- Fixed axle on which one feed roller of a wood feeder turns, held at one end in a swinging iron arm.
- Datum: the arm's rear face. The arm is 19.3 mm thick, bored 17.00 mm, with a recess at the rear 22 mm wide and 2.8 mm deep. Nothing may stand out behind.
- The roller's carrier lies from 22.3 to 75.8 mm. A 15 mm long sintered bush of 15.02 mm bore sits at each end of it, and a 1 mm ring goes outside each end.
- Loads: 270 N up and 200 N along the feed at 71.8 mm; 600 N of chain pull at 29.8 mm.
- Up to 48 rpm, in dust. The bushes must be greased from the front without dismantling.
- The roller must come off forwards.
- 3,600 a year.

The worst section is where the journal begins, 21.1 mm from the datum. The roller's 336 N at 50.7 mm and the chain's 600 N at 8.7 mm add up to 22 Nm, or 68 MPa in a 15 mm journal. C45 takes that easily, and its ground surface suits the sintered bushes.

The spindle goes in from behind. Its 17.02 mm seat is pressed into the arm up to a 21 mm head that lies 0.3 mm below the rear face, so it cannot work out forwards. The seat's front shoulder carries the inner ring. A circlip groove at 77 mm holds the outer one and leaves the carrier 0.4 mm of end play.

The front end is tapped M6 for a grease nipple. A 5 mm drilling leads back to a 3 mm cross hole at 49 mm, midway between the bushes, so grease reaches both.

It is turned from that end, and seat and journal are then ground.

The part in CadQuery (millimetres):

```python
"""Roller spindle."""

import math
import cadquery as cq

PITCH = {3: 0.5, 4: 0.7, 5: 0.8, 6: 1, 8: 1.25, 10: 1.5, 12: 1.75, 20: 2.5}  # ISO metric coarse
POINT = math.tan(math.radians(20))  # height of a 140 degree drill point over its radius
EDGE = 0.5
TIGHT = 0.02
AXLE_D = 15
SPROCKET_L = 15
FRONT_ROW = -53
PIVOT_FACE = -21
PIVOT_BUSH = (34, 16, 42, 2)  # flanged bush at each end of a pivot boss: outside, length, flange and its thickness
SWING_Y = PIVOT_FACE - PIVOT_BUSH[3] - 0.2
CLIP = (14.3, 1.1, 1)  # DIN 471 15 x 1: groove's root and width, ring
CARRIER_BACK = FRONT_ROW + SPROCKET_L / 2
CARRIER_END = -99
GREASE_AT, SHIM = 49, (15, 21, 1)  # cross hole between the bushes, whose surplus feeds the roller chain; DIN 988 ring at each end of the carrier
SPINDLE_SHOULDER = SWING_Y - CARRIER_BACK - SHIM[2] - 0.2
SPINDLE = [(21, 0.3, 2.8), (17 + TIGHT, 2.8, SPINDLE_SHOULDER), (AXLE_D - 0.03, SPINDLE_SHOULDER, SWING_Y - CARRIER_END + 4.2)]  # pressed in from behind, up to its head


def step(d, z0, z1):
    return cq.Workplane("XY", origin=(0, 0, z0)).circle(d / 2).extrude(z1 - z0)


def tap_drill(size):
    return round(size - PITCH[size] + 0.01, 1)


SPINDLE_CLIP = SWING_Y - CARRIER_END + SHIM[2] + 0.2

head, seat, axle = SPINDLE
spindle = (
    step(*head).edges("%CIRCLE").chamfer(EDGE)
    .union(step(*seat).faces(">Z").edges().chamfer(EDGE))
    .union(step(*axle).faces(">Z").edges().chamfer(EDGE))
)

ring_groove = (
    cq.Workplane("XY", origin=(0, 0, SPINDLE_CLIP))
    .circle((AXLE_D + 1) / 2)
    .circle(CLIP[0] / 2)
    .extrude(CLIP[1])
)

end = SPINDLE[-1][2]
drill_r = tap_drill(6) / 2
grease_bore = (
    cq.Workplane("XZ")
    .polyline([
        (0, end),
        (6 / 2, end),
        (6 / 2, end - 8),
        (drill_r, end - 8),
        (drill_r, GREASE_AT - 2),
        (0, GREASE_AT - 2 - POINT * drill_r),
    ])
    .close()
    .revolve(360, (0, 0, 0), (0, 1, 0))
)

cross_hole = cq.Workplane("YZ", origin=(0, 0, GREASE_AT)).circle(3 / 2).extrude(AXLE_D)

result = spindle.cut(ring_groove).cut(grease_bore).cut(cross_hole)
```
